- Fixed part of a drone's outrunner motor: carries stator and bearings, bolts to the arm.
- Datum: seat on the arm, z = 0, motor axis.
- Arm: round recess 26.4 mm; three M2 screws from below on a 21.5 mm circle; wires leave 9.9 mm from the axis, opposite one screw, in a soft sleeve 3.8 mm outside.
- Bearings: two flanged 4 x 9 x 4 mm, flange 10.3 x 1 mm. Flange faces at z = 1.8, facing down, and z = 13, facing up.
- Below the lower bearing a 7 mm clip and a wave washer turn with the shaft, which ends at z = 0. The arm's floor under it is closed, 1.5 mm thick.
- Stator: 11.04 mm bore, z = 4.6 to 12; its windings overhang 1 mm.
- The rotor's ring, 26.6 mm inside, ends at z = 3.6.
- Thrust 8.5 N, torque 0.2 N m peak, 7,500 rpm.
- Rain reaches it.
- 48,000 a year.

Two bearing seats and the stator's seat must share one axis, and the stator's heat needs a way out. Turned 6061-T6 does both, and is anodised against the rain.

A 26 mm flange, 3.2 mm thick, sits in the arm's recess and stays 0.4 mm below the turning ring. Its three M2 threads see little: 0.2 N m at 10.75 mm is 6 N a screw. A 3.6 mm hole grips the wires' sleeve.

From the flange a tube of 11 mm outside rises to z = 12, bored 8.99 mm right through for a light press on both bearings. Their flanges bear on its two ends, so no inner shoulder is needed and the bore is one straight cut. The bearings' middles are 7.2 mm apart.

A 12.4 mm collar lifts the stator to z = 4.6. Its windings then clear the flange by 0.4 mm.

Underneath, a recess 14 mm wide and 1.8 mm deep hides clip and washer, so they don't keep the base from sitting flat on the arm. The shaft's end is flush with the seat: over a flat floor it would have no gap and would rub at 7,500 rpm. The arm's designer is therefore asked for a hollow in the floor under the shaft, 6 mm wide and 0.5 mm deep. It gives the shaft's end a gap of 0.5 mm and leaves 1 mm of floor. It lies within the base's 14 mm recess, so the seat loses nothing. An arm without this hollow can't take the motor.

The part in CadQuery (millimetres):

```python
"""Motor base."""

import cadquery as cq


class Motor:
    def __init__(self, base, flange, tube, circle, thread):
        self.base = base
        self.flange = flange
        self.tube = tube
        self.circle = circle
        self.thread = thread


LIFT_MOTOR = Motor(26, 3.2, 12, 21.5, 2)
BEARING_D = 9
BEARING_SEAT = 1.8
TUBE_D = 11
BEARING_BORE = BEARING_D - 0.01
LEAD_IN = 0.3


def base_profile(motor):
    """Radius and z of a motor's base: flange, stator seat and bearing tube."""
    r, seat, step = motor.base / 2, BEARING_SEAT + 1, motor.flange + 1.4
    return [(7, 0), (r - 0.3, 0), (r, 0.3), (r, motor.flange), (6.2, motor.flange), (6.2, step), (TUBE_D / 2, step), (TUBE_D / 2, motor.tube - 0.3),
            (TUBE_D / 2 - 0.3, motor.tube), (BEARING_BORE / 2 + LEAD_IN, motor.tube), (BEARING_BORE / 2, motor.tube - LEAD_IN), (BEARING_BORE / 2, seat + LEAD_IN),
            (BEARING_BORE / 2 + LEAD_IN, seat), (5.3, seat), (5.3, BEARING_SEAT), (7, BEARING_SEAT)]


def lead_hole(motor):
    return ((-9.9, 0), 3.6) if motor is LIFT_MOTOR else ((-9.2, 0), 2.5)


motor = LIFT_MOTOR
lead_position, lead_d = lead_hole(motor)

base = (
    cq.Workplane("XZ")
    .polyline(base_profile(motor))
    .close()
    .revolve(360, (0, 0, 0), (0, 1, 0))
    .copyWorkplane(cq.Workplane("XY", origin=(0, 0, motor.flange)))
    .polarArray(motor.circle / 2, 0, 360, 3)
    .hole(motor.thread)
    .copyWorkplane(cq.Workplane("XY", origin=(0, 0, motor.flange)))
    .pushPoints([lead_position])
    .hole(lead_d)
)

result = base
```
